This pinion drives the output wheel of a steering servo, so it carries the train's highest tooth load. Heights are from its lower end, in mm.

- Pin: fixed, hardened, 1.58 diameter; the pinion turns freely on it at up to 322 rpm.
- Output wheel: 39 teeth, module 0.4, 20°, shift −0.4, axis 10.0 away, from 0 to 2.45. It can rise to 2.75 relative to the pinion. Ratio 39:11.
- Driving wheel, on the same axis: 1.7 thick, from 2.9 to 4.6. It must turn with the pinion, without play, and its tooth roots are 4.15 from the axis.
- Above: a fixed bush at 4.8, which the pinion, not the wheel, may touch. Below: the end of another pinion at −0.05.
- Load: 0.27 N m, about 120 N at the teeth before losses, reversing.
- Greased for life. Yearly need: 20,000.

The ratio and the 10.0 mm centres give 11 teeth of module 0.4. I shift them by +0.4 against undercut, which also thickens their roots. The material is 16MnCr5, case-hardened, because few teeth take every load cycle.

The driving wheel is joined by the pinion's own teeth. Over the top 1.8 mm they are ground down to 4.6 mm diameter and pressed into the wheel. The eleven stubs stand 0.44 mm high. They carry 0.27 N m at a mean radius of 2.08 mm, so 130 N. There the lead-in of the wheel's bore, 120° and 4.9 mm wide, takes 0.21 mm of the wheel's 1.7 mm. That leaves 11 × 0.44 × 1.49 mm², or 18 MPa. The full teeth below form a shoulder for the wheel at 2.9, just above the output wheel's highest place.

The whole is 4.7 mm long, so 0.1 mm stands proud of the wheel and runs on the bush.

The bore is reamed to 1.6 mm, 0.02 mm over the pin. That leaves 1.06 mm of steel under the tooth roots, more than the tooth's own depth of 0.9 mm. Hardening and the pressed-on wheel close the bore a little, so each pinion is tried on a plug gauge once its wheel is on.

CAD program (CadQuery, mm):

```python
"""Third pinion."""

from math import acos, cos, degrees, pi, radians, sin, tan
import cadquery as cq


def polar(radius, angle):
    return radius * cos(radians(angle)), radius * sin(radians(angle))


class Gear:
    def __init__(self, module, teeth, shift, thinning, pressure_angle=20):
        self.module = module
        self.teeth = teeth
        self.shift = shift
        self.thinning = thinning  # its half of the mesh's backlash
        self.pressure_angle = pressure_angle

    @property
    def pitch_r(self):
        return self.module * self.teeth / 2

    @property
    def tip_r(self):
        return self.pitch_r + self.module * (1 + self.shift)

    @property
    def root_r(self):
        return self.pitch_r - self.module * (1.25 - self.shift)


SHIFT = 0.4
SLOW_THINNING = 0.01
PINION_3 = Gear(0.4, 11, SHIFT, SLOW_THINNING)
WHEEL_3_B = 1.7
PINION_3_L = 4.7
SPIGOT_3_D = 4.6
SPIGOT_3_L = WHEEL_3_B + 0.1  # stands proud, so that only the pinion bears on the bush
SPIGOT_CHAMFER = 0.15
CENTRE_BORE = 1.6
BORE_CHAMFER = 0.1


def tooth_half_angle(gear, r):
    alpha = radians(gear.pressure_angle)
    beta = acos(min(gear.pitch_r * cos(alpha) / r, 1))
    thickness = gear.module * (pi / 2 + 2 * gear.shift * tan(alpha)) - gear.thinning
    return degrees(thickness / (2 * gear.pitch_r) + (tan(alpha) - alpha) - (tan(beta) - beta))


def teeth(gear):
    """Outline of involute teeth, the first on +X."""
    root, tip = gear.root_r, gear.tip_r
    foot = max(root, gear.pitch_r * cos(radians(gear.pressure_angle)))
    middle = (foot + tip) / 2
    foot_a, middle_a, tip_a = [tooth_half_angle(gear, r) for r in (foot, middle, tip)]
    pitch = 360 / gear.teeth
    outline = cq.Workplane("XY").moveTo(*polar(root, -foot_a))
    for k in range(gear.teeth):
        a = k * pitch
        if foot > root:
            outline = outline.lineTo(*polar(foot, a - foot_a))
        outline = (
            outline.threePointArc(polar(middle, a - middle_a), polar(tip, a - tip_a))
            .threePointArc(polar(tip, a), polar(tip, a + tip_a))
            .threePointArc(polar(middle, a + middle_a), polar(foot, a + foot_a))
        )
        if foot > root:
            outline = outline.lineTo(*polar(root, a + foot_a))
        outline = outline.threePointArc(polar(root, a + pitch / 2), polar(root, a + pitch - foot_a))
    return outline.close()


def pinion(gear, length, bore_d, spigot_d, spigot_l):
    """A steel pinion that runs on its pin."""
    r = spigot_d / 2
    shoulder = length - spigot_l
    turned_off = (
        cq.Workplane("XZ")
        .polyline([
            (r - SPIGOT_CHAMFER, length),
            (gear.tip_r + 1, length),
            (gear.tip_r + 1, shoulder),
            (r, shoulder),
            (r, length - SPIGOT_CHAMFER),
        ])
        .close()
        .revolve(360, (0, 0, 0), (0, 1, 0))
    )
    return (
        teeth(gear)
        .extrude(length)
        .cut(turned_off)
        .faces("<Z")
        .workplane(origin=(0, 0, 0))
        .cskHole(bore_d, bore_d + 2 * BORE_CHAMFER, 90)
    )


result = pinion(PINION_3, PINION_3_L, CENTRE_BORE, SPIGOT_3_D, SPIGOT_3_L)
```
